Two of these pieces, 800 a year, face each other to form the flat vacuum housing of a gate valve, meeting halfway up its narrow sides. Measured from the body flange's face, the housing enters a socket 96.4 × 28.4 mm and 4 mm deep, ends 178 mm away against a 96 × 28 mm end plate, and takes a port ring with a 68 mm spigot in each broad wall at 133 mm; all these neighbours are 304 stainless. Inside, a carriage runs on 22.5 mm wheels between the broad walls and on side rollers spanning 90.4 mm, while the housing bears 1 bar from outside, stays helium tight and is baked at 150 °C.

The socket and the rollers leave little choice of wall. With 96 × 28 mm outside, the side rollers allow (96 − 90.4) / 2 = 2.8 mm and the wheels 2.75 mm. I take 2.5 mm sheet, which leaves 0.6 mm of room across the rollers and 0.5 mm over the wheels.

It is strong enough: as a strip 91 mm wide with hinged edges, 1 bar gives 99 MPa, about half the yield of 304. The same steel as its neighbours welds cleanly and stands the bake.

A closed flat tube this long cannot be milled inside, so each half is a laser-cut blank with two bends. The inside radius equals the thickness, 2.5 mm, which makes 5 mm outside. The legs end at the middle plane, so both halves are the same part and the seams lie on the narrow sides, away from the wheel tracks. The port hole is 68.2 mm, a slip fit that locates the spigot for welding.

CAD program (OpenSCAD, mm):

```openscad
// Case half. A bent channel; two are clamped on a mandrel, which sets the inside height, and seam welded.

$fn = 180;

PORT_X = 133;
SPIGOT_D = 68;
WELD_FIT = 0.2;
CASE_L = 178;
CASE_W = 96;
CASE_H = 28;
WALL = 2.5;  // sheet
SOCKET = 4;  // its depth in the body flange
eps = 0.01;

module rounded_rectangle(w, h, r) {
    offset(r = r)
        square([w - 2 * r, h - 2 * r], center = true);
}

module channel_profile() {
    intersection() {
        difference() {
            rounded_rectangle(CASE_W, CASE_H, 2 * WALL);
            rounded_rectangle(CASE_W - 2 * WALL, CASE_H - 2 * WALL, WALL);
        }
        translate([-CASE_W, 0])
            square([2 * CASE_W, CASE_H]);
    }
}

module half() {
    difference() {
        translate([-SOCKET, 0, 0])
            rotate([90, 0, 90])
                linear_extrude(height = CASE_L + SOCKET)
                    channel_profile();
        translate([PORT_X, 0, CASE_H / 2 - WALL - eps])
            cylinder(d = SPIGOT_D + WELD_FIT, h = WALL + 2 * eps);
    }
}

half();
```
